Under each motor of a caged quadcopter, a hub holds the cage's three spokes, 3 mm tubes that lie 3 mm below the arm's flat underside and start 14 mm from the motor's axis, one along the arm and one 45° to each side. It goes on a round arm end 27 mm in diameter with two M3 screws 8 mm from the axis, at 45° and 225° from the arm's outward direction; the motor's own two screw heads, 5.7 mm wide and 1.65 mm high, stand out 9.5 mm from the axis at 135° and 315°, and must stay tight when the cage comes off. When someone carries the aircraft by two opposite corners of the cage, each corner takes 7.2 N at 143 mm from the axis; make twenty a year.

Three angled sockets on a disc suit printing, so the hub is PA12. The disc matches the arm's 27 mm end and is 5 mm thick. Its two screws run through aluminium bushes glued into 5.1 mm holes, so clamping goes through metal and the nylon can't creep loose. Two pockets, 6.2 mm wide and 2 mm deep, fit over the motor's screw heads with 0.5 mm of play and leave those screws alone. The hub's own screws set its place, as they have only 0.2 mm of play in the bushes' 3.2 mm bores.

The spokes end just outside the disc, so the sockets themselves carry the bending. They taper from 7.2 mm at the root to 4.8 mm at the mouth. If the three share the load, each sees 7.2 × 129 / 3 = 310 N mm. At the spoke's end that gives about 12 MPa, against roughly 48 MPa for the nylon.

Each 3.2 mm bore grips 7 mm of tube with glue and has a small lead-in. The middle hole and three 5 mm holes save weight.

CAD program (build123d, mm):

```python
"""Spoke hub. Two pockets clear the heads of the motor's screws, and two bushes take its own.

The origin is on the motor's axis in the plane of the spokes' axes, 3 mm below the arm's underside; x points out along the arm and z up.
"""

import math
from build123d import *

DOWN = (Align.CENTER, Align.CENTER, Align.MAX)
LEAD_IN = 0.3
GLUE_LINE = 0.1
BUSH_D = 5
BUSH_L = 5
BUSH_SEAT = BUSH_D + GLUE_LINE
ARM_Z = 3
ARM_PAD_D = 27
SHAFT_ROOM_D = 8
ROD_BORE = 3.2
SPOKE_ANGLES = (-45, 0, 45)
SPOKE_FROM = 14
SPOKE_SOCKET_R = 21
SPOKE_SLEEVE_D = 4.8
HUB_SOCKET_FROM, HUB_SOCKET_D = 12, 7.2  # the hub's sockets thicken toward their roots, where the spokes end
HEAD_POCKET_D, HEAD_POCKET_H = 6.2, 2
MOTOR_HOLES = [(r * math.cos(math.radians(a)), r * math.sin(math.radians(a))) for r, a in ((8, 45), (9.5, 135), (8, 225), (9.5, 315))]  # M3 on 16 and 19
GUARD_SCREWS, MOTOR_SCREWS = MOTOR_HOLES[0::2], MOTOR_HOLES[1::2]  # the second pair keeps the motor on while the guard is off

sockets = [Plane.YZ.rotated((0, 0, a)).offset(SPOKE_SOCKET_R) for a in SPOKE_ANGLES]
with BuildPart() as hub:
    with Locations((0, 0, ARM_Z)):
        Cylinder(ARM_PAD_D / 2, BUSH_L, align=DOWN)
    with Locations(*sockets):
        Cone(HUB_SOCKET_D / 2, SPOKE_SLEEVE_D / 2, SPOKE_SOCKET_R - HUB_SOCKET_FROM, align=DOWN)
    split(bisect_by=Plane.XY.offset(ARM_Z), keep=Keep.BOTTOM)
    with Locations(*sockets):
        CounterSinkHole(ROD_BORE / 2, ROD_BORE / 2 + LEAD_IN, SPOKE_SOCKET_R - SPOKE_FROM + 0.1, 90)
    Hole(SHAFT_ROOM_D / 2)
    with Locations(*GUARD_SCREWS):
        Hole(BUSH_SEAT / 2)
    with Locations(*[(x, y, ARM_Z) for x, y in MOTOR_SCREWS]):
        Cylinder(HEAD_POCKET_D / 2, HEAD_POCKET_H, align=DOWN, mode=Mode.SUBTRACT)
    with Locations((0, 9), (-9, 0), (0, -9)):
        Hole(2.5)  # lightening

result = hub.part
```
